A car's sill rests on this stair, which hinges at the front of a folding rescue chock and is propped at its rear. Positions are (x, y) in mm from the front pivot, 45 mm above ground; x lies level when folded and climbs at 39.3° when raised.
- Pivots: 16 mm tubes at (0, 0) and (353, 12), across a 108 mm gap with a 3 mm washer at each side.
- 9.5 mm tie bolts at (121, 5) and (241, 5).
- Steps 85 mm apart at most, the top one at least 270 mm above ground; 22.2 kN on a tread.
- Raised, the leg's shoulder pushes up with 27 kN on a face from (377, −35) to (383, −39).
- It lifts 6° further, then stops on the base, 38 mm below the pivot.
- Folded: height 125 mm at most; the leg's web reaches y −37; a 36 mm wide tab rises at x 339 to 346, and its pin comes down to y −30.
- 3,000 a year, no press tools; used in mud.

The load has to travel 353 mm between pivots, so I stand the metal on edge: a channel, open upward, whose two flanges are the stairs. It is laser cut from 5 mm, 450 HB plate and bent twice. The thickness keeps the tall flanges from buckling along their compressed, toothed edges.

The channel is 100 mm wide, which leaves 1 mm beside each washer. Three treads stand 76 mm apart in height behind a hollow, toothed lead-in. The inner corners behind the lower two treads, where the section is thin, get 10 mm radii. Each flange ends in a heel cut to sit on the leg's shoulder, and the toe is cut back to allow the extra lift.

The web's underside is at y −36.5, just above the folded leg, and a 16 × 40 mm window passes the tab. Bends are 15 mm inside, so the web's three lightening holes stop at 40 mm. The 16.5 mm front pivot holes come within 9 mm of the bends and are drilled in line afterwards. Powder coat keeps out rust.

The model, in CadQuery:

```python
"""Ramp, lying flat. The solid's z is the brief's y, but starts at the web's underside, 36.5 mm below the front pivot; its y runs across."""

from math import atan2, cos, degrees, radians, sin, tan
import cadquery as cq

T, RAMP_T = 4, 5  # base and leg; the ramp, whose tall flanges must not buckle
BEND = 3  # inside radius of every bend, in thicknesses, as quenched plate needs
RAMP_SETBACK = (BEND + 1) * RAMP_T
BOLT_HOLE, TUBE_HOLE = 10, 16.5  # the ramp turns on a tube at each pivot
PIVOT_Z = 45
RAMP_W = 100
PLAY = 0.5  # leg to ramp when folded
RISE, RUN, TREADS = 76, 93, 3
SLOPE = degrees(atan2(RISE, RUN))
FIRST_TREAD = (31, 107)
TREAD_TILT = 2
TREAD_TEETH = [(0, 1, 1.5), (7, -3, 3), (16, 1, 5), (32, -7, 5), (47, 1, 5), (62, -5, 5), (78, 1, 5), (RUN, -2, 10)]  # along, up, radius
TOP_TEETH = [(0, 1, 1.5), (9, -3, 3), (21, 2, 1.5), (21, -18, 6), (35, -18, 6), (39, -2, 3), (45, 1, 5), (56, -4, 5), (68, 1, 5), (79, -4, 5), (91, 2, 1.5)]
LEAD_CENTRE, LEAD_R = (-108, 211), 210  # the lowest step is a hollow, toothed wedge
LEAD_START, LEAD_PITCH = 8, 5  # degrees along that arc
LEAD_TEETH, LEAD_DEPTH, LEAD_TIP_R = 7, 4.5, 3
LEAD_END = (FIRST_TREAD[0], 47.5)
RAMP_DROP = PIVOT_Z - 2 * T - PLAY  # pivot to the web's underside
RAMP_WEB = (-16, 364)  # its front and rear ends
RAMP_END = (393, -29, 3)  # rear corner of the flanges
HEEL_RELIEF = 11  # between the web's end and each flange's heel
TOP_PIVOT = (353, 12)
TIES = [(121, 5), (241, 5)]  # the bolts under the lower two treads
TOE = [(-35.5, RAMP_SETBACK - RAMP_DROP, 10), (-66, 11.5, 8), (-66, 53, 3)]  # its underside meets the base at full lift, and under a load ahead of the front pivot
STRAP_SLOT_AT, STRAP_SLOT = (-46, 26), (28, 10)
WEB_HOLES, WEB_HOLE_D, WEB_HOLE_X, WEB_HOLE_PITCH = 3, 40, 144, 102  # clear of the bends
TAB_WINDOW_X, TAB_WINDOW = 342, (16, 40)  # the tab stands up through it when folded
LEAN = 7
LEG_DROP = PIVOT_Z + TOP_PIVOT[1] - T  # pivot to the web's back
LEG_SHOULDER = 27  # the web's top edge: swung fully out, it stands under the ramp's heels, so that load cannot spread the leg
FOLD = 90 + LEAN - SLOPE  # the leg's swing against the ramp


def turned(x, y, angle):
    """The point (x, y) turned about the origin."""
    a = radians(angle)
    return cq.Vector(x * cos(a) - y * sin(a), x * sin(a) + y * cos(a))


def rounded(corners):
    """A polygon through corners (x, y, radius)."""
    points = [cq.Vector(x, y) for x, y, _ in corners]
    face = cq.Face.makeFromWires(cq.Wire.makePolygon(points, close=True))
    for point, (_, _, radius) in zip(points, corners):
        if radius:
            corner = min(face.Vertices(), key=lambda v: (v.Center() - point).Length)
            face = face.fillet2D(radius, [corner])
    return cq.Sketch().face(face.outerWire())


def flange(leaf, root, span, angle, t):
    """A leaf bent up from a plate t thick. The bend starts on the x axis of root, over span, and runs out along its y."""
    hinge = (BEND + 1) * t
    bend = (
        cq.Workplane("XZ")
        .moveTo(span[0], 0)
        .rect(span[1] - span[0], t, centered=False)
        .revolve(angle, (0, hinge), (1, hinge))
    )
    plate = cq.Workplane("XY").placeSketch(leaf).extrude(t).rotate((0, 0, hinge), (1, 0, hinge), angle)
    return bend.union(plate).translate(root)


def ramp_web():
    holes = (
        cq.Workplane("XY")
        .center(WEB_HOLE_X, 0)
        .rarray(WEB_HOLE_PITCH, 1, WEB_HOLES, 1)
        .circle(WEB_HOLE_D / 2)
        .extrude(RAMP_T)
    )
    window = cq.Workplane("XY").center(TAB_WINDOW_X, 0).rect(*TAB_WINDOW).extrude(RAMP_T).edges("|Z").fillet(T)
    return (
        cq.Workplane("XY")
        .center(sum(RAMP_WEB) / 2, 0)
        .rect(RAMP_WEB[1] - RAMP_WEB[0], RAMP_W - 2 * RAMP_SETBACK)
        .extrude(RAMP_T)
        .cut(holes)
        .cut(window)
    )


def ramp_flange():
    """One side of the stair: drawn standing, then laid down along the web."""
    stair = []
    for i in range(2 * LEAD_TEETH - 1):
        point = cq.Vector(*LEAD_CENTRE) + turned(0, -LEAD_R - i % 2 * LEAD_DEPTH, LEAD_START + i * LEAD_PITCH / 2)
        stair.append((point.x, point.y, LEAD_TIP_R))
    stair.append((*LEAD_END, LEAD_TIP_R))
    for step in range(TREADS):
        corner_x, corner_z = FIRST_TREAD[0] + RUN * step, FIRST_TREAD[1] + RISE * step
        for x, z, radius in TREAD_TEETH if step < TREADS - 1 else TOP_TEETH:
            stair.append((corner_x + x, corner_z + z + x * tan(radians(TREAD_TILT)), radius))
    teeth = []
    for x, z, radius in stair:
        point = turned(x, z, -SLOPE)
        teeth.append((point.x, point.y, radius))
    root = RAMP_SETBACK - RAMP_DROP
    heel = cq.Vector(*TOP_PIVOT) + turned(-LEG_SHOULDER, -LEG_DROP, FOLD)  # on the raised leg's shoulder
    relief = RAMP_WEB[1] + HEEL_RELIEF
    under = [(relief, root, 0), (relief, heel.y + (heel.x - relief) / tan(radians(FOLD)), T / 2), (heel.x, heel.y, 1), RAMP_END]
    slot_length, slot_width = STRAP_SLOT
    side = (
        rounded(under + (TOE + teeth)[::-1])
        .push([(relief - HEEL_RELIEF / 2, root)])
        .circle(HEEL_RELIEF / 2, mode="s")
        .push([TOP_PIVOT])
        .circle(TUBE_HOLE / 2, mode="s")
        .push(TIES)
        .circle(BOLT_HOLE / 2, mode="s")
        .push([STRAP_SLOT_AT])
        .slot(slot_length - slot_width, slot_width, mode="s")
        .reset()
    )
    return side.moved(cq.Location((0, -root, 0))), (0, RAMP_W / 2 - RAMP_SETBACK, 0), RAMP_WEB, 90


side = flange(*ramp_flange(), RAMP_T)
pivot = cq.Workplane("XZ", origin=(0, 0, RAMP_DROP)).circle(TUBE_HOLE / 2).extrude(RAMP_W, both=True)
ramp = (
    ramp_web()
    .union(side)
    .union(side.mirror("XZ"))
    .cut(pivot)  # front pivot, drilled in line after bending
)

result = ramp
```
